The small spotlight on a costume gauntlet's wrist turns on a servo's horn. This piece joins the lamp head to the horn and keeps the lamp board in place.

Datum: the upright swing axis, with height 0 at 2 mm below the horn's top. "Ahead" is the way the light shines.
- Horn: hub 7 mm, arm 4 mm wide reaching 10 mm outboard. An M2x8 screw goes down the axis; the shaft's thread begins at height 1.
- Head shell, inside: 6.2 inboard to 15.2 outboard, 35.2 high with 9.2 mm corners; open below and behind, ending 5 mm behind the axis. Its inboard rear edge is bevelled by 4 mm.
- Its outboard wall has holes for two 2.2 mm thread-forming screws, 2 ahead, at heights 9.5 and 15.5.
- Lamp board: rear face 7.4 ahead, to be held forward. Its lead leaves 4.5 outboard, at height 6.8.
- Fixed walls stand 0.3 mm below height 0.
- Servo stall 0.07 N m; head 11 g.
- 150 a year.

The carrier has three jobs: take the torque, hold the shell and press the board forward. I print it as one solid ABS piece on its back plate, so floor, screw block and finger all rise from the bed without support.

A 2 mm pocket in the floor fits the horn. At stall the arm pushes with about 0.07 N m / 8 mm = 9 N, which the pocket bears, so the centre screw only clamps. The 3 mm of floor above the pocket leaves 4 mm of the M2x8 in the shaft's thread.

The floor's front edge and a finger near the top both end 7.4 mm ahead of the axis. They hold the board at its foot and head, so it needs no screws.

A block 6 mm thick on the outboard side takes the two side screws. The back plate, 2 mm thick, closes the shell with 0.2 mm of play and has a 3 mm hole for the lead. Its inboard edge is cut to the shell's bevel.

The model, in FreeCAD:

```python
"""Spotlight carrier."""

import math

import FreeCAD as App
import Part
from FreeCAD import Vector

SCREW_PILOT = 1.75
HORN_HUB_D = 7
HORN_TIP_D = 4
HORN_ARM = 8
HORN_POCKET = 2
HORN_WEB = 3
SPOT_X = 4.5
SPOT_W = 25
SPOT_H = 37
SPOT_BACK = 5
SPOT_CORNER = 11
SPOT_WALL = 1.8
SPOT_HEEL = 4  # bevel of the inboard rear edge, the same as the shell's
SPOT_BOARD_Y, SPOT_SCREWS = -8.6, [(-2, 9.5), (-2, 15.5)]
BOARD_T = 1.2
SPOT_PADS_Z = 6.8


def block(x0, x1, y0, y1, z0, z1):
    return Part.makeBox(x1 - x0, y1 - y0, z1 - z0, Vector(x0, y0, z0))


def rod(d, start, end):
    way = Vector(*end) - Vector(*start)
    return Part.makeCylinder(d / 2, way.Length, Vector(*start), way)


def post(d, at, z0, z1):
    return rod(d, (*at, z0), (*at, z1))


def arch(y, half, top, corner, bottom):
    x0, x1 = SPOT_X - half, SPOT_X + half
    spring = top - corner
    bend = corner * math.sqrt(0.5)
    a, b = Vector(x1, y, bottom), Vector(x1, y, spring)
    c, d = Vector(x1 - corner, y, top), Vector(x0 + corner, y, top)
    e, f = Vector(x0, y, spring), Vector(x0, y, bottom)
    right = Vector(x1 - corner + bend, y, spring + bend)
    left = Vector(x0 + corner - bend, y, spring + bend)
    return Part.Face(Part.Wire([
        Part.makeLine(a, b),
        Part.Arc(b, right, c).toShape(),
        Part.makeLine(c, d),
        Part.Arc(d, left, e).toShape(),
        Part.makeLine(e, f),
        Part.makeLine(f, a),
    ]))


def horn_pocket(depth, play=0):
    hub = Part.makeCylinder(HORN_HUB_D / 2 + play, depth)
    r = HORN_TIP_D / 2 + play
    a, b = Vector(0, -r, 0), Vector(HORN_ARM, -r, 0)
    c, d = Vector(HORN_ARM, r, 0), Vector(0, r, 0)
    arm = Part.Face(Part.Wire([
        Part.makeLine(a, b),
        Part.Arc(b, Vector(HORN_ARM + r, 0, 0), c).toShape(),
        Part.makeLine(c, d),
        Part.makeLine(d, a),
    ])).extrude(Vector(0, 0, depth))
    return hub.fuse(arm).removeSplitter()


def spot_section(y, inset, bottom):
    return arch(y, SPOT_W / 2 - inset, SPOT_H - inset, SPOT_CORNER - inset, bottom)


def spot_heel():
    inner = SPOT_X - SPOT_W / 2
    outline = Part.makePolygon([
        Vector(inner, SPOT_BACK - SPOT_HEEL, 0),
        Vector(inner + SPOT_HEEL, SPOT_BACK, 0),
        Vector(inner, SPOT_BACK, 0),
        Vector(inner, SPOT_BACK - SPOT_HEEL, 0),
    ])
    return Part.Face(outline).extrude(Vector(0, 0, SPOT_H))


half, board = SPOT_W / 2 - SPOT_WALL, SPOT_BOARD_Y + BOARD_T

carrier = spot_section(SPOT_BACK, SPOT_WALL + 0.2, 0).extrude(Vector(0, -2, 0))
carrier = carrier.multiFuse([
    block(SPOT_X - half + 0.2, SPOT_X + half - 0.2, board, SPOT_BACK, 0, HORN_POCKET + HORN_WEB),
    block(SPOT_X + half - 6, SPOT_X + half, board + 2.4, SPOT_BACK, HORN_POCKET + 1, SPOT_SCREWS[1][1] + 3),
    block(SPOT_X - half + 0.2, SPOT_X - half + 2.4, SPOT_BACK - SPOT_HEEL, SPOT_BACK, 0, SPOT_H - SPOT_CORNER),
    block(SPOT_X, SPOT_X + 4, board, SPOT_BACK, SPOT_H - 5.8, SPOT_H - 3.2),
]).removeSplitter()

carrier = carrier.cut(horn_pocket(HORN_POCKET, 0.15))
carrier = carrier.cut(post(2.3, (0, 0), 0, HORN_POCKET + HORN_WEB))
for y, z in SPOT_SCREWS:
    carrier = carrier.cut(rod(SCREW_PILOT, (SPOT_X + half - 6, y, z), (SPOT_X + half, y, z)))
carrier = carrier.cut(rod(3, (SPOT_X, 0, SPOT_PADS_Z), (SPOT_X, SPOT_BACK, SPOT_PADS_Z)))
carrier = carrier.cut(spot_heel())

result = carrier.removeSplitter()
Part.show(result)
```
